The structural middle of a small waterproof servo, between a bottom and a top cover. Datum: centre of the outline, z up from the servo's underside, output toward +y.

- Pass a 40.5 x 20.5 mm opening; seal to the covers at z = 2.8 and 15.2.
- Motor 16 dia x 12, front face at z = 14.2, nose 4.95 dia, axis at y = -8.87. Its pinion (4.1 dia, top at z = 17.5) drives a 14.8 mm wheel centred on y = 0, z = 16.3 to 17.1.
- Hold a 2 mm gear pin over the motor, inside a gear drum of 7.8 mm bore that seats at z = 20.55, and a 3.55 mm bush at y = 0.
- Carry a bearing of 5 mm bore at y = 10.5, z = 17.5 to 20, under 181 N. A 3 mm sensor shaft passes through it from a 9 x 9 x 4.4 potentiometer below.
- Support a 17 x 18 x 1 mm board, y = -0.4 to 17.6, with its underside at z = 5.7. Beyond y = 14.9 it narrows to a 9.8 mm tongue, between the screws. Back this tongue up where a jaw of the bottom cover presses the lead against it from below, at y = 16.6; the lead leaves at +y through a rubber boot.
- Pass four 1.7 mm screws at (±7.35, ±17.35).
- 20,000 a year.

Every axis of the servo meets in this part, so one moulding should hold them all. Glass-filled nylon, PA6-GF30, gives stiffness at walls of about 1.2 mm, and 20,000 a year justifies the tool.

A 1.2 mm deck separates the gears from the motor room. The motor's nose centres in a 5 mm hole. Over its pinion stands a 7 mm hood, open toward the wheel, with a boss on top for the second gear's pin. It clears the drum by about 0.4 mm.

The bearing sits on a hollow post, 4.98 mm in diameter on a 5.5 mm shoulder. At the deck, 181 N x 2.75 mm over 14.3 mm³ gives 35 MPa nominal. A plinth with a 0.8 mm fillet strengthens the foot, except where the wheel needs the room.

Underneath, ribs and a saddle hold the motor, a pocket between two screw bosses locates the potentiometer, and ledges take the board. All of these draw toward the open lower rim. A notch there takes the lead's boot.

The model, in build123d:

```python
"""Middle case."""

import math
from collections import namedtuple
from build123d import *

UP = (Align.CENTER, Align.CENTER, Align.MIN)
CASE_W, CASE_L, CORNER_R = 20, 40, 1
DRAFT = 0.6
LOWER_SEAM, UPPER_SEAM = 2.8, 15.2
ROOM_W, ROOM_L, ROOM_R = 17.7, 37.7, 0.9  # inside the walls at both seams
SPIGOT_PLAY, SPIGOT_WALL = 0.05, 0.85
SPIGOT_W, SPIGOT_L = ROOM_W - 2 * SPIGOT_PLAY, ROOM_L - 2 * SPIGOT_PLAY
WALL = 1.2
LEAD_IN = 0.3  # at the mouths of seats and bores, and on what goes into them
REBATE_W = 0.72
REBATE_H = 0.46
SCREW_X = 7.35
SCREW_Y = 17.35
SCREW_HOLE_D = 1.9
PILOT_D = 1.4
COLUMN_R = 1.8
CORNERS = [(i * SCREW_X, j * SCREW_Y) for i in (-1, 1) for j in (-1, 1)]
Gear = namedtuple("Gear", "module teeth shift addendum backlash")  # short addenda keep a land on the tips; the backlash is taken off the teeth of each gear
FINE_PINION, FINE_WHEEL = Gear(0.3, 11, 0.4, 0.9, 0.03), Gear(0.3, 48, -0.4, 1, 0.03)  # stages 1 and 2
LAST_PINION, LAST_WHEEL = Gear(0.5, 11, 0.4, 0.9, 0.02), Gear(0.5, 31, -0.4, 1, 0.02)
MIDDLE_Y = 0
CENTRE_PLAY = 0.02  # the fine meshes stand a little apart, so that they stay free in a moulded deck
MOTOR_Y = MIDDLE_Y - FINE_PINION.module * (FINE_PINION.teeth + FINE_WHEEL.teeth) / 2 - CENTRE_PLAY
OUTPUT_Y = MIDDLE_Y + LAST_PINION.module * (LAST_PINION.teeth + LAST_WHEEL.teeth) / 2
END_PLAY = 0.05
WHEEL_1_Z = 16.3
WHEEL_2_Z = 17.5
DRUM_H = 4.1
DRUM_TOP_T = 1
DRUM_SEAT_Z = WHEEL_2_Z + DRUM_H - DRUM_TOP_T
GEAR_LEAD_IN = 0.15
DRUM_PIN_L = 7.8
BUSH_SEAT_D = 3.5
BUSH_BOSS_D = 5.6
DECK_BUSH_L = 1.45
DECK_BUSH_Z = WHEEL_1_Z - END_PLAY - DECK_BUSH_L
BEARING_W = 2.5
LOWER_BEARING_Z = 17.5
MIDDLE_W, MIDDLE_L = CASE_W + 0.15, CASE_L + 0.15  # at the lower rim, from where it tapers
DECK_Z, RIM_TOP, HAUNCH = 16, 16.6, 1.2
UNDER_DECK = DECK_Z - WALL
HOOD_D, HOOD_FLAT, HOOD_ROOM_TOP, HOOD_TOP, HOOD_BOSS_D = 7, 1.5, 17.7, 18.7, 3.6
DRUM_PIN_Z, DRUM_PIN_SEAT_D = 18.55, 1.98
POST_D, POST_SHOULDER_D, POST_BORE, POST_TOP = 4.98, 5.5, 3.2, LOWER_BEARING_Z + BEARING_W - 0.1
POST_FOOT_R = 0.8  # blends the post into its plinth
PLINTH_D, PLINTH_H, WHEEL_1_SHIFT = 12, 0.6, 0.35  # the first gear goes in so far off its place, past the hood
MOTOR_D = 16
MOTOR_FACE_Z = 14.2
MOTOR_HOLE_D, MOTOR_SEAT_D, MOTOR_POCKET_D, MOTOR_POCKET_Z, MOTOR_SADDLE_W, MOTOR_RIB_W = 5, 9, MOTOR_D + 0.1, 9.5, 10, 2
POT_W = 9
POT_H = 4.4
POT_POCKET_H = 2.4
POT_BACK_Z = UNDER_DECK - POT_H
POT_SCREWS, POT_BOSS_D, POT_BOSS_SHORT = [(x, OUTPUT_Y) for x in (-6.1, 6.1)], 3.5, 0.1  # the bosses end short, so that the heads clamp the potentiometer
BOARD_T = 1
BOARD_Z = 5.7
LEDGE_X = 7.5
LEDGE_T = 1
LEDGE_YS = (2, 6.5, 13.6)
BOTTOM_SPIGOT_TOP = 3.8
BOOT_NECK_W = 6
BOOT_NECK_TOP = 6.6
ANVIL_X = 3.6
ANVIL_L = 3.7
ANVIL_HEEL_L, ANVIL_HEEL_Z = 1.45, 7.7  # at the wall each anvil steps back over the boot's flange


def level(z):
    return Plane.XY.offset(z)


def tip_d(gear):
    return gear.module * (gear.teeth + 2 * gear.addendum + 2 * gear.shift)


def drafted_block(width, length, radius, z0, z1, draft=DRAFT, y=0):
    """A rounded block with these sizes at z0, which narrows by the draft on its way to z1."""
    lean = abs(z1 - z0) * math.tan(math.radians(draft))
    with BuildPart() as block:
        for z, less in ((z0, 0), (z1, lean)):
            with BuildSketch(level(z)), Locations((0, y)):
                RectangleRounded(width - 2 * less, length - 2 * less, radius - less)
        loft(ruled=True)
    return block.part


def drafted_round(diameter, z0, z1, places=((0, 0),), draft=DRAFT):
    """Bosses or core pins of this diameter at z0, which narrow by the draft on their way to z1."""
    height = abs(z1 - z0)
    radii = (diameter / 2, diameter / 2 - height * math.tan(math.radians(draft)))
    with BuildPart() as rounds:
        with Locations(*[(x, y, min(z0, z1)) for x, y in places]):
            Cone(*(radii if z1 > z0 else radii[::-1]), height, align=UP)
    return rounds.part


def mouth(diameter, z, way, places=((0, 0),), size=LEAD_IN):
    """The lead-ins of holes that open at z and run on upward (way 1) or downward (-1)."""
    with BuildPart() as cones:
        with Locations(*[(x, y, min(z, z + way * size)) for x, y in places]):
            Cone(*(diameter / 2 + size, diameter / 2)[::way], size, align=UP)
    return cones.part


OUTPUT = [(0, OUTPUT_Y)]


def gasket_groove(seam):
    """The half of a gasket's room that lies under a seam, round the foot of the spigot."""
    with BuildPart() as groove:
        with BuildSketch(level(seam)):
            RectangleRounded(SPIGOT_W + 2 * REBATE_W, SPIGOT_L + 2 * REBATE_W, ROOM_R + 0.3)
            RectangleRounded(SPIGOT_W, SPIGOT_L, ROOM_R, mode=Mode.SUBTRACT)
        extrude(amount=-REBATE_H)
    return groove.part


def corner_columns(z0, z1):
    """The four screw columns, each run into its corner; they narrow from z0 to z1."""
    with BuildPart() as columns:
        add(drafted_round(2 * COLUMN_R + 0.2, z0, z1, CORNERS, 0.5))
        for x, y in CORNERS:
            add(Pos(x + math.copysign(0.9, x), y + math.copysign(0.9, y)) * drafted_block(2.4, 2.4, 0.3, z0, z1, 0.5))
    return columns.part


def case_room():
    """The motor and board room of the middle case, with a haunch under the deck."""
    with BuildPart() as room:
        add(drafted_block(ROOM_W, ROOM_L, ROOM_R, LOWER_SEAM, UNDER_DECK - HAUNCH))
        eaves = room.faces().sort_by(Axis.Z)[-1]
        width, length, _ = eaves.bounding_box().size
        with BuildSketch(level(UNDER_DECK), mode=Mode.PRIVATE) as ceiling:
            RectangleRounded(width - 2 * HAUNCH, length - 2 * HAUNCH, ROOM_R / 2)
        loft([eaves, ceiling.sketch.face()], ruled=True)
    return room.part


def boot_neck(grow=0.0):
    """The outline of the boot where it fills the wall's notch, as x and z."""
    half = BOOT_NECK_W / 2 + grow
    with BuildSketch(mode=Mode.PRIVATE) as neck:
        Polygon((-half - 0.1, LOWER_SEAM), (half + 0.1, LOWER_SEAM), (half - 0.1, BOOT_NECK_TOP + grow), (0.1 - half, BOOT_NECK_TOP + grow), align=None)
        fillet(neck.vertices().group_by(Axis.Y)[-1], 0.8)
    return neck.sketch


with BuildPart() as case:
    add(drafted_block(MIDDLE_W, MIDDLE_L, CORNER_R + 0.1, LOWER_SEAM, UPPER_SEAM, 0.5))
    chamfer(case.edges().group_by(Axis.Z)[-1], 0.1)
    # spigot for the top cover, gear deck and corner pads
    with BuildSketch(level(UPPER_SEAM)):
        RectangleRounded(SPIGOT_W, SPIGOT_L, ROOM_R)
    extrude(amount=RIM_TOP - UPPER_SEAM)
    chamfer(case.edges().group_by(Axis.Z)[-1], LEAD_IN)
    with BuildSketch(level(DECK_Z)):
        Rectangle(SPIGOT_W - 2 * SPIGOT_WALL, SPIGOT_L - 2 * SPIGOT_WALL)
        with Locations(*CORNERS):
            Circle(COLUMN_R, mode=Mode.SUBTRACT)
    extrude(amount=RIM_TOP - DECK_Z, mode=Mode.SUBTRACT)
    # room, gasket rebate and the notch for the cable boot
    add(case_room(), mode=Mode.SUBTRACT)
    add(drafted_block(SPIGOT_W + 2 * REBATE_W, SPIGOT_L + 2 * REBATE_W, ROOM_R + 0.3, LOWER_SEAM, LOWER_SEAM + REBATE_H), mode=Mode.SUBTRACT)
    with BuildSketch(Plane.XZ.offset(-CASE_L / 2)):
        add(boot_neck())
    extrude(amount=2, both=True, mode=Mode.SUBTRACT)
    # screw columns, board ledges and the anvils of the lead's clamp
    add(corner_columns(UNDER_DECK, BOTTOM_SPIGOT_TOP))
    for y in LEDGE_YS:
        for side in (-1, 1):
            add(Pos(side * (LEDGE_X + 0.9), 0) * drafted_block(2, LEDGE_T + 0.15, 0.3, UNDER_DECK, BOARD_Z + BOARD_T, 0.5, y))
    with BuildPart():
        anvil_end = ROOM_L / 2 + 0.4
        for side in (-1, 1):
            add(Pos(side * ANVIL_X, 0) * drafted_block(LEDGE_T + 0.15, ANVIL_L, 0.3, UNDER_DECK, BOARD_Z + BOARD_T, 0.5, anvil_end - ANVIL_L / 2))
        add(drafted_block(ROOM_W, 2 * ANVIL_HEEL_L, 0.3, BOARD_Z + BOARD_T, ANVIL_HEEL_Z, y=anvil_end), mode=Mode.SUBTRACT)
    # motor pocket and seat, boss of the middle pin
    with BuildPart():
        add(drafted_round(MOTOR_POCKET_D + 2.2, UNDER_DECK, MOTOR_POCKET_Z, [(0, MOTOR_Y)]))
        add(drafted_block(MOTOR_SADDLE_W, MOTOR_D, 1, UNDER_DECK, MOTOR_POCKET_Z, y=MIDDLE_Y), mode=Mode.INTERSECT)
        add(drafted_block(ROOM_W + 0.4, MOTOR_RIB_W, 0.3, UNDER_DECK, MOTOR_POCKET_Z, y=MOTOR_Y))
        add(drafted_block(LEDGE_T, 4, 0.3, UNDER_DECK, MOTOR_POCKET_Z, y=1.8 - ROOM_L / 2))
        add(drafted_round(MOTOR_POCKET_D + 0.1, MOTOR_POCKET_Z, UNDER_DECK, [(0, MOTOR_Y)], 0.5), mode=Mode.SUBTRACT)
        add(mouth(MOTOR_POCKET_D + 0.1, MOTOR_POCKET_Z, 1, [(0, MOTOR_Y)]), mode=Mode.SUBTRACT)
    add(drafted_round(MOTOR_SEAT_D, UNDER_DECK, MOTOR_FACE_Z, [(0, MOTOR_Y)]))
    add(drafted_round(BUSH_BOSS_D, UNDER_DECK, MOTOR_FACE_Z, [(0, MIDDLE_Y)]))
    # potentiometer pocket, between two screw bosses that are tied to the walls
    with BuildPart():
        boss_z, pocket_w = POT_BACK_Z + POT_BOSS_SHORT, POT_W + 0.1
        add(drafted_block(POT_W + 2.2, POT_W + 2.2, 1, UNDER_DECK, UNDER_DECK - POT_POCKET_H, y=OUTPUT_Y))
        add(drafted_round(POT_BOSS_D, UNDER_DECK, boss_z, POT_SCREWS))
        add(drafted_block(ROOM_W + 0.4, LEDGE_T, 0.3, UNDER_DECK, boss_z + LEAD_IN, y=OUTPUT_Y))
        add(drafted_block(pocket_w + 0.1, pocket_w + 0.1, 0.5, boss_z, UNDER_DECK, y=OUTPUT_Y), mode=Mode.SUBTRACT)
        add(drafted_block(pocket_w + 0.4, pocket_w + 0.4, 0.7, boss_z, boss_z + 2 * LEAD_IN, 20, OUTPUT_Y), mode=Mode.SUBTRACT)
        add(drafted_round(PILOT_D + 0.04, boss_z, UNDER_DECK, POT_SCREWS, 0.5), mode=Mode.SUBTRACT)
    # hood over the motor pinion, open toward gear 1, with the boss for the pin of gear 2
    with BuildSketch(level(DECK_Z)), Locations((0, MOTOR_Y)):
        Circle(HOOD_D / 2)
        with Locations((0, HOOD_FLAT)):
            Rectangle(HOOD_D, HOOD_D, align=(Align.CENTER, Align.MIN), mode=Mode.SUBTRACT)
    extrude(amount=HOOD_TOP - DECK_Z)
    with Locations((0, MOTOR_Y, MOTOR_FACE_Z)):
        Cylinder(MOTOR_HOLE_D / 2, HOOD_ROOM_TOP - MOTOR_FACE_Z, align=UP, mode=Mode.SUBTRACT)
    add(mouth(MOTOR_HOLE_D, MOTOR_FACE_Z, 1, [(0, MOTOR_Y)]), mode=Mode.SUBTRACT)
    add(drafted_round(HOOD_BOSS_D, HOOD_ROOM_TOP, DRUM_SEAT_Z - END_PLAY, [(0, MOTOR_Y)], 0.5))
    add(mouth(DRUM_PIN_SEAT_D, DRUM_SEAT_Z - END_PLAY, -1, [(0, MOTOR_Y)], GEAR_LEAD_IN), mode=Mode.SUBTRACT)
    with Locations((0, MOTOR_Y, DRUM_PIN_Z)):
        Cylinder(DRUM_PIN_SEAT_D / 2, DRUM_PIN_L, align=UP, mode=Mode.SUBTRACT)
    # seat of the deck bush, and the hollow post on its plinth that carries the lower bearing
    with Locations((0, MIDDLE_Y, DECK_BUSH_Z)):
        Cylinder(BUSH_SEAT_D / 2, DECK_BUSH_L, align=UP, mode=Mode.SUBTRACT)
    add(mouth(BUSH_SEAT_D, DECK_Z, -1, [(0, MIDDLE_Y)], GEAR_LEAD_IN), mode=Mode.SUBTRACT)
    with BuildPart() as plinth:
        with Locations((0, OUTPUT_Y, DECK_Z)):
            Cylinder(PLINTH_D / 2, PLINTH_H, align=UP)
            Cylinder(POST_SHOULDER_D / 2, LOWER_BEARING_Z - DECK_Z, align=UP)
        fillet(plinth.edges(Select.NEW).filter_by(GeomType.CIRCLE), POST_FOOT_R)
        with Locations((0, MIDDLE_Y + WHEEL_1_SHIFT, DECK_Z)):
            Cylinder(tip_d(FINE_WHEEL) / 2 + 0.2, LOWER_BEARING_Z - DECK_Z, align=UP, mode=Mode.SUBTRACT)
    with Locations((0, OUTPUT_Y, DECK_Z)):
        Cylinder(POST_SHOULDER_D / 2, LOWER_BEARING_Z - DECK_Z, align=UP)
        Cylinder(POST_D / 2, POST_TOP - DECK_Z, align=UP)
    chamfer(case.edges().filter_by(GeomType.CIRCLE).filter_by(lambda e: abs(e.radius - POST_D / 2) < 1e-3 and e.center().Y > 0).sort_by(Axis.Z)[-1], 0.3)
    add(drafted_round(POST_BORE + 0.1, UNDER_DECK, LOWER_BEARING_Z + BEARING_W, OUTPUT, 0.5), mode=Mode.SUBTRACT)
    add(mouth(POST_BORE + 0.1, UNDER_DECK, 1, OUTPUT), mode=Mode.SUBTRACT)
    # screw holes, and the gasket's groove with one flat floor all round
    add(drafted_round(SCREW_HOLE_D + 0.2, BOTTOM_SPIGOT_TOP, RIM_TOP, CORNERS, 0.5), mode=Mode.SUBTRACT)
    add(gasket_groove(UPPER_SEAM), mode=Mode.SUBTRACT)

result = case.part
```
